A drinks cabinet stands on four legs joined only at the top, and this leg goes at the back, near a wall.

- Datum: the floor, and the corner where the outer faces of the back and side rails would meet.
- Both rails are 42 mm wide and 38 mm high, with their tops at 595 mm. They end 51 mm short of the corner.
- Each brings two tenons, 10 mm wide and 24 mm high, centred 11 and 29 mm behind its outer face and 576 mm up. The tenons are 35.5 and 17.5 mm long on their outer sides, and their ends are mitred at 45° so that those of the two rails clear each other.
- The leg may stand at most 10 mm outside the rail faces.
- It carries 300 N down. When the loaded cabinet is slid, the floor drags on the foot with 120 N.
- The shop needs 40 a year, for left and right corners, and would like one shape for both.

One shape serves both corners if the leg is symmetrical about its diagonal, so it is square, with the same mortises in both joint faces. It is beech under a tinted lacquer, sawn and routed, with the mortises chiselled square.

The top is 54 mm square. It stands 3 mm proud of the rails, and a 3 mm chamfer brings its edge down to their outer faces. The inner corner is chamfered too; the outermost one is left square. The mortises are 36 and 18 mm deep. They leave 5.9 mm of wood beside them at the joint face and 6.9 mm above.

Dragging the foot gives 120 N × 557 mm = 67 Nm below the rail, or about 2.6 MPa in the wood. That allows a taper to 45 mm at the foot. Only the inner faces taper, so the outer ones stay upright and parallel to the wall.

The model, in FreeCAD:

```python
"""Rear leg."""

import FreeCAD as App
import Part
from FreeCAD import Vector

FIT = 0.2  # room for glue in housings and mortises
STAND_H = 595
RAIL_H = 38
RAIL_W = 42
COVE_R = 15
REAR_LEG, REAR_FOOT, REAR_PROUD, REAR_CHAMFER = 54, 45, 3, 3
TENON_W = 10
TENON_H = 24
TENON_INSET = 6
TENON_GAP = 8
TAPER_TOP = STAND_H - RAIL_H - COVE_R
REAR_IN = REAR_LEG - REAR_PROUD
TENON_Z = STAND_H - RAIL_H / 2
TENON_Y = [-TENON_INSET - TENON_W / 2 - n * (TENON_W + TENON_GAP) for n in range(2)]
MORTISES = [(y, RAIL_W + y + TENON_W / 2) for y in TENON_Y]  # middle and depth


def section(z, size):
    """Square section of the leg, chamfered at all but its outer corner."""
    high, low, c = REAR_PROUD, REAR_PROUD - size, REAR_CHAMFER
    points = [
        (high, high),
        (low + c, high),
        (low, high - c),
        (low, low + c),
        (low + c, low),
        (high - c, low),
        (high, low + c),
    ]
    return [Vector(x, y, z) for x, y in points]


def polygon_face(points):
    """Flat face with the given corners."""
    return Part.Face(Part.makePolygon(points + points[:1]))


def mortise(x, y, length, width):
    """One mortise in a joint face of a leg, its corners cut square."""
    height = TENON_H + FIT
    return Part.makeBox(length, width, height, Vector(x, y, TENON_Z - height / 2))


sections = [
    section(z, size)
    for z, size in ((0, REAR_FOOT), (TAPER_TOP, REAR_LEG), (STAND_H, REAR_LEG))
]
faces = [polygon_face(sections[0]), polygon_face(sections[-1])]
for lower, upper in zip(sections, sections[1:]):
    for i in range(len(lower)):
        faces.append(polygon_face([lower[i - 1], lower[i], upper[i], upper[i - 1]]))
leg = Part.Solid(Part.Shell(faces))

width = TENON_W + FIT
for y, depth in MORTISES:
    leg = leg.cut(mortise(-REAR_IN, y - width / 2, depth, width))
    leg = leg.cut(mortise(y - width / 2, -REAR_IN, width, depth))

result = leg.removeSplitter()
Part.show(result)
```
